At the lower end of a powered thigh, a hub holds the knee's pivot. The thigh is a steel tube, 44.45 deep and 38.1 wide, shaped at its end to sit on the hub.

Measure along the pivot from the thigh's middle plane. A steel sleeve, 16 outside and 44.3 long, lies centred on it between two plates of the lower leg. Two bought bushes run on the sleeve, one from each side: 18 outside, 11 deep, with a flange 24 by 1. The hub with both flanges needs 0.3 mm of end play on the sleeve.

In the worst case the pivot pulls down with 5.1 kN and tilts with 194 N m across the leg. The knee swings about 70° on every step. Make 500 a year.

The length follows from the sleeve: 44.3, less 0.3 of play and two 1 mm flanges, is 42. I use all of it, because the tilting load is the larger one. The bushes' middles are then 31 mm apart, and 194 N m becomes 6.3 kN on each. With half the pull added, a bush sees 8.8 kN on 16 by 11 mm, or 50 MPa.

The outside is 46 because the thigh's tube is 44.45 deep and must wrap onto the hub. That leaves a 14 mm wall, far more than strength asks. The hub also stands 2 mm proud of the tube on each side, which leaves room for a weld.

It is turned from S235 bar as a plain ring with 0.5 chamfers. Welding would pull a finished bore out of round, so the 18 mm bore is reamed for its bushes afterwards.

The model, in FreeCAD:

```python
"""Knee hub, about Z. One end lies at Z = 0, so the thigh's middle plane is at Z = 21."""

import FreeCAD as App
import Part
from FreeCAD import Vector

KNEE_HUB_D = 46
KNEE_HUB_L = 42
PIVOT_BUSH_D = 18  # ISO 3547 flanged bushes, lined with PTFE, which run dry


def half_section(profile):
    """The section of a turned piece, from its (radius, z) corners."""
    points = [Vector(r, 0, z) for r, z in profile]
    return Part.Face(Part.makePolygon(points + points[:1]))


EDGE = 0.5


def ring_profile(bore, d, length):
    """A plain ring with broken edges."""
    a, b = bore / 2, d / 2
    return [(a + EDGE, 0), (b - EDGE, 0), (b, EDGE), (b, length - EDGE), (b - EDGE, length), (a + EDGE, length), (a, length - EDGE), (a, EDGE)]


KNEE_HUB = (PIVOT_BUSH_D, KNEE_HUB_D, KNEE_HUB_L)  # bore, outside, length
profile = ring_profile(*KNEE_HUB)

result = half_section(profile).revolve(Vector(0, 0, 0), Vector(0, 0, 1), 360)
Part.show(result)
```
